Each side of an eight-legged toy robot has a crank shaft between two leg groups. This part is the outer of the two members that carry the shaft, and the legs swing from it.

Positions along one line, from the shaft's centre, forward positive:

- Shaft at 0: a plastic cross axle, 4.75 mm over its arms, turning at 70 rpm.
- Leg pivots at -40 and +40 mm.
- Fixing pins at -48, +24, +32 and +48 mm.

All pins have 4.8 mm shanks. Either face may meet a 6 mm collar, 1.7 mm long and centred 4 mm from the part's middle plane, or sprung 5.3 mm lips, which open 3.1 mm from that plane. The outer half of a collar lies in a like recess of the neighbouring piece. Links swing past 4.1 mm from the middle plane, so nothing else may stand proud. When a child holds a leg in mid-step, the shaft presses with up to 19 N across the line. The part belongs to a building set on an 8 mm grid. Yearly need: 20,000.

All the positions are multiples of 8 mm between -48 and +48, so one straight beam of 13 holes serves them all. It is 103.4 mm long.

The shaft lies between the fixings at -48 and +24. With 19 N on it, the beam bends with 19 x 48 x 24 / 72 = 304 N mm. At a hole, a section 7.4 mm wide and 7.8 mm thick has about 45 mm³, so the stress is 7 MPa, low for ABS.

The cross axle runs straight in a 4.9 mm round hole, with 0.15 mm of play. At 70 rpm acetal or a similar plastic needs no separate bearing there. Recesses 0.8 mm deep in both faces hide the lips and take the inner half of each collar; the other half stands 0.95 mm out, into the neighbour's recess. The 7.8 mm thickness leaves 0.2 mm to the links that swing past.

The beam is injection moulded and parts in its middle plane, with 1° of draft each way on its outer walls. The holes are straight, to fit the pins over their whole length; each mould half cores only 3.1 mm of that, which polished core pins release.

The part in build123d (millimetres):

```python
"""Outer rail. X points forward from the rearmost hole, so the shaft's centre is at x = 48; z = 0 is the middle plane."""

from math import cos, radians, sin, tan
from build123d import *

PITCH = 8
BEAM_W, BEAM_T = 7.4, 7.8
HOLE_D, RECESS_D, RECESS_DEPTH, RECESS_DRAFT = 4.9, 6.2, 0.8, 2
BEAM_DRAFT = 1
EDGE_BLEND = 0.3
CROSS_D = 4.75
CROSS_ARM = 1.8
CROSS_LAND = 4
CROSS_PLAY, CROSS_RIB_W, CROSS_RIB_L, CROSS_GRIP = 0.04, 0.4, 0.6, 0.09  # a cross hole's play, and the crush ribs that grip in it


def polar(start, length, angle):
    return start[0] + length * cos(radians(angle)), start[1] + length * sin(radians(angle))


def walls(builder):
    """The faces along Z, which take the draft."""
    return [face for face in builder.faces() if abs(face.normal_at().Z) < 0.5]


def cross_socket():
    """The hole for a cross: its flanks carry the torque."""
    with BuildSketch() as socket:
        with PolarLocations(0, 2, angular_range=180):
            Rectangle(CROSS_D + CROSS_PLAY, CROSS_ARM + CROSS_PLAY)
    return socket.sketch


def cross_ribs():
    """A crush rib at the end of each arm grips the cross; it is short, so that a child's fingers can slide the piece on and off."""
    with BuildPart() as ribs:
        with PolarLocations((CROSS_D - CROSS_GRIP) / 2, 4):
            Box(CROSS_ARM, CROSS_RIB_W, CROSS_RIB_L, align=(Align.MIN, Align.CENTER, Align.CENTER))
    return ribs.part


def drafted_cross_hole():
    """A beam's cross hole: it guides over a land, grips in the middle of that, and opens toward both faces."""
    ribs = cross_ribs()
    with BuildPart() as hole:
        with BuildSketch(Plane.XY.offset(CROSS_LAND / 2)):
            add(cross_socket())
        extrude(amount=(PITCH - CROSS_LAND) / 2)
        draft(walls(hole), Plane.XY.offset(CROSS_LAND / 2), -BEAM_DRAFT)
        extrude(cross_socket(), amount=CROSS_LAND / 2)
        mirror(about=Plane.XY)
        add(ribs, mode=Mode.SUBTRACT)
    return hole.part


def pin_hole(recesses=(1, -1)):
    """A pin hole through one beam's thickness, with the recesses for collar and lip."""
    with BuildPart() as hole:
        Cylinder(HOLE_D / 2, PITCH)
        flare = RECESS_DEPTH * tan(radians(RECESS_DRAFT))
        with Locations(*[Plane((0, 0, end * BEAM_T / 2), x_dir=(1, 0, 0), z_dir=(0, 0, end)) for end in recesses]):
            Cone(RECESS_D / 2 - 2 * flare, RECESS_D / 2, 2 * RECESS_DEPTH)
    return hole.part


def beam(*arms, cross_first=False, cross_last=False):
    """A beam of straight arms (pitches, direction) from a hole at the origin, its holes along Z; its faces are plain."""
    holes, corners = [((0, 0), arms[0][1])], [(0, 0)]
    for pitches, angle in arms:
        holes += [(polar(corners[-1], PITCH * (k + 1), angle), angle) for k in range(pitches)]
        corners.append(holes[-1][0])
    crossed = [0] * cross_first + [len(holes) - 1] * cross_last
    round_cutter, cross_cutter = pin_hole(), drafted_cross_hole()
    with BuildPart() as part:
        with BuildSketch():
            for start, (pitches, angle) in zip(corners, arms):
                with Locations(polar(start, pitches * PITCH / 2, angle)):
                    SlotCenterToCenter(pitches * PITCH, BEAM_W, rotation=angle)
        extrude(amount=BEAM_T / 2, taper=BEAM_DRAFT)
        fillet(part.faces().sort_by(Axis.Z)[-1].edges(), EDGE_BLEND)
        mirror(about=Plane.XY)
        with Locations(*[spot for k, (spot, _) in enumerate(holes) if k not in crossed]):
            add(round_cutter, mode=Mode.SUBTRACT)
        for spot, angle in (holes[k] for k in crossed):
            with Locations(Location(spot, angle)):
                add(cross_cutter, mode=Mode.SUBTRACT)
    return part.part


result = beam((12, 0))
```
